Food that settles under a chopper's lowest blade stays uncut. This part sweeps it up, and also holds the blade hubs on their shaft. Heights are from the worktop.

- Bowl floor at 6.5 mm, with a 17 mm pad at 7.2 mm in the middle. The wall's ribs reach in to 56 mm radius.
- The shaft's foot is at 7.2 mm. It is 14 mm thick with flats 11.5 mm apart, and turns anticlockwise seen from above.
- On its round side the shaft has a groove, 0.5 mm deep, with its floor from 14.9 to 15.9 mm and 45 degree sides that open to 14.4 and 16.4 mm.
- The next hub's underside is at 16.5 mm, and its blade arm at 17.3 mm.
- The user must be able to pull the part off by hand, with 10 to 25 N, after every use, and press it on again.
- It touches food. 500,000 a year.

The part must flex at every wash, so it is injection moulded in PP, which stands repeated bending.

One arm reaches out to 52 mm radius, 4 mm short of the ribs, and runs 1.1 mm above the floor. Its leading edge is only 1 mm high. The top rises from there to 4.5 mm at the hub and 3 mm at the tip, so food rides up it toward the blade. The edge is blunt, which makes the arm safe to pull on.

The hub is 20 mm across and keyed to the shaft's flats. Two slits free a finger in its wall, 5 mm wide and 1.4 mm thick, whose barb sits 0.4 mm deep in the groove. The hub has 0.15 mm of play on the shaft and the finger pushes it across, so the barb has to bend out by only 0.25 mm. Over 6 mm that takes 3 × 1,400 × 1.14 × 0.25 / 6³ = 5.5 N. Up the 45 degree ramp, with friction of 0.3 there and on the shaft's far side, that becomes a pull of about 12 N, near the low end of the 10 to 25 N. A gentler ramp on the other side eases refitting.

CAD program (CadQuery, mm):

```python
"""Blade guide."""

import math

import cadquery as cq

play = 0.15
draft = 0.6
slit_w = 1.2
shaft_d = 14
shaft_flats = 11.5
sleeve_d = 20
stack = (7.6, 16.5, 30, 48)  # guide, fixed carrier, swivel carrier, shoulder
snap_z = 14.9
snap_depth = 0.5
finger_w, finger_t, finger_z = 5, 1.4, 9.2  # the guide's spring finger
guide_r = 52


def outline(width, height):
    """A closed sketch of the arm's section, with its high corner rounded."""
    corners = [
        (-width / 2, low), (width / 2, low), (width / 2 - 0.1, low + height), (0.1 - width / 2, low + 1)]
    return cq.Sketch().polygon(corners + corners[:1]).vertices(">Y").fillet(0.6).reset()


def sleeve(low, high, widest, narrowest, keyed):
    """A hub of the rotor's stack, drafted both ways from its widest outside and its narrowest bore."""
    slope = math.tan(math.radians(draft))

    def turned(side):
        return cq.Workplane("XZ").polyline([(0, low), *side, (0, high)]).close().revolve(360, (0, 0), (0, 1))

    def widening(size):
        return [(size + abs(z - narrowest) * slope, z) for z in sorted({low, narrowest, high})]

    hub = turned([(sleeve_d / 2 - abs(z - widest) * slope, z) for z in sorted({low, widest, high})])
    bore = turned(widening(shaft_d / 2 + play))
    if keyed:
        side = widening(shaft_flats / 2 + play)
        flats = (
            cq.Workplane("YZ")
            .polyline(side + [(-y, z) for y, z in reversed(side)])
            .close()
            .extrude(sleeve_d, both=True)
        )
        bore = bore.intersect(flats)
    return hub.cut(bore)


# Holds the carriers and lifts food from the floor. A spring finger with a ramp each way clicks into the shaft's groove,
# so that a pull on the blunt arm takes the rotor apart for washing
low, bore, crest, top = stack[0], shaft_d / 2 + play, shaft_d / 2 - snap_depth + 0.1, stack[1] - 0.2
finger = (
    cq.Workplane("XZ")
    .polyline([
        (bore + 0.1, finger_z - 0.5), (bore + finger_t + 0.2, finger_z - 0.5), (bore + finger_t, top), (bore, top),
        (crest, snap_z + 0.5), (crest, snap_z + 0.2), (bore, snap_z + 0.2 + crest - bore)])
    .close()
    .revolve(360, (0, 0), (0, 1))
    .intersect(
        cq.Workplane("XY", origin=(bore, 0, low)).rect(bore, finger_w).extrude(stack[1] - low, taper=1)
    )
)

arm = (
    cq.Workplane("XZ", origin=(0, guide_r, 0))
    .placeSketch(
        outline(7, 3),
        outline(14, 4.5).moved(cq.Location((0, 0, guide_r - (sleeve_d / 2 - 3.5)))),
    )
    .loft()
)

slit_low = finger_w / 2 + slit_w
slit_high = slit_low + (stack[1] - finger_z) * math.tan(math.radians(1))
slit = (
    cq.Workplane("YZ", origin=(bore / 2 + 1, 0, 0))
    .polyline([(-slit_low, finger_z), (slit_low, finger_z), (slit_high, stack[1]), (-slit_high, stack[1])])
    .close()
    .extrude(bore)
)

guide = (
    arm
    .union(sleeve(low, stack[1], low, snap_z + 0.35, keyed=True))
    .cut(slit)
    .union(finger)
)

result = guide
```
